A robot hand leads its tendons round ten equal pulleys, some fixed in the palm and some floating. Friction in them comes straight off the fingertip force.

- Cord: 0.8 mm braided polyethylene. Where it turns back, its two runs lie 8 mm apart, centre to centre.
- Pin: 2 mm steel; the pulley turns on it in PTFE grease.
- Slots for the pulley are 3.4 mm wide or more, and the nearest wall round the rim is 5 mm from the axis. That wall should keep a slack cord from getting out.
- Load: the cord pulls with up to 125 N and turns through 90° at the worst pulley.
- Speed: about one turn a second, in short moves.
- No edge may fray the cord.
- Needed: 100 a year.

The cord's runs, 8 mm apart, set the groove: its floor lies at 3.6 mm radius, so the cord's middle runs at 4 mm. On a 2 mm pin the friction then acts at a quarter of the cord's lever.

The worst load is 125 × √2 = 177 N. Over a bore 2 mm wide and 3 mm long that is 29 MPa, too much for a plastic bush but fair for greased brass on steel at one turn a second. Ball bearings of this size would add a hundred bought parts a year and still need a grooved rim.

So the pulley is turned from brass bar, with bore and groove in one chucking to make them concentric. The bore is 2.05 mm, which leaves room for a film of grease. The groove is 1.5 mm wide with a full round floor that doesn't pinch the cord. The rim, 9.4 mm across, ends 0.3 mm from the wall, and the 0.8 mm cord can't pass there.

Left sharp, the two corners where the groove meets the rim could fray a cord that runs in askew. Both are rounded to 0.2 mm and left free of burrs, in the same chucking. The rounding begins at 4.5 mm radius, just outside the cord, which reaches 4.4 mm. On each side 0.55 mm of the rim keeps its full diameter, so the gap to the wall stays at 0.3 mm.

The model, in CadQuery:

```python
"""Pulley."""

import cadquery as cq

TENDON_D = 0.8
PULLEY_R = 4
PULLEY_D = 9.4
PULLEY_T = 3
PULLEY_GROOVE = 1.5
PULLEY_BORE = 2.05
PULLEY_MOUTH_R = 0.2  # rounds the groove's mouth, which must be free of burrs
radius = PULLEY_R
rim = PULLEY_D
bore = PULLEY_BORE

groove = (
    cq.Workplane("XZ")
    .center(radius - TENDON_D / 2 + 2, 0)
    .slot2D(4, PULLEY_GROOVE)
    .revolve(
        360,
        (-(radius - TENDON_D / 2 + 2), 0, 0),
        (-(radius - TENDON_D / 2 + 2), 1, 0),
    )
)

result = (
    cq.Workplane("XY")
    .circle(rim / 2)
    .extrude(PULLEY_T / 2, both=True)
    .cut(groove)
    .faces(">Z")
    .workplane()
    .hole(bore)
    .edges("%CIRCLE")
    .edges(cq.selectors.RadiusNthSelector(-1))
    .filter(lambda e: abs(e.Center().z) < PULLEY_T / 2 - 0.01)  # the two at the groove
    .fillet(PULLEY_MOUTH_R)
)
```
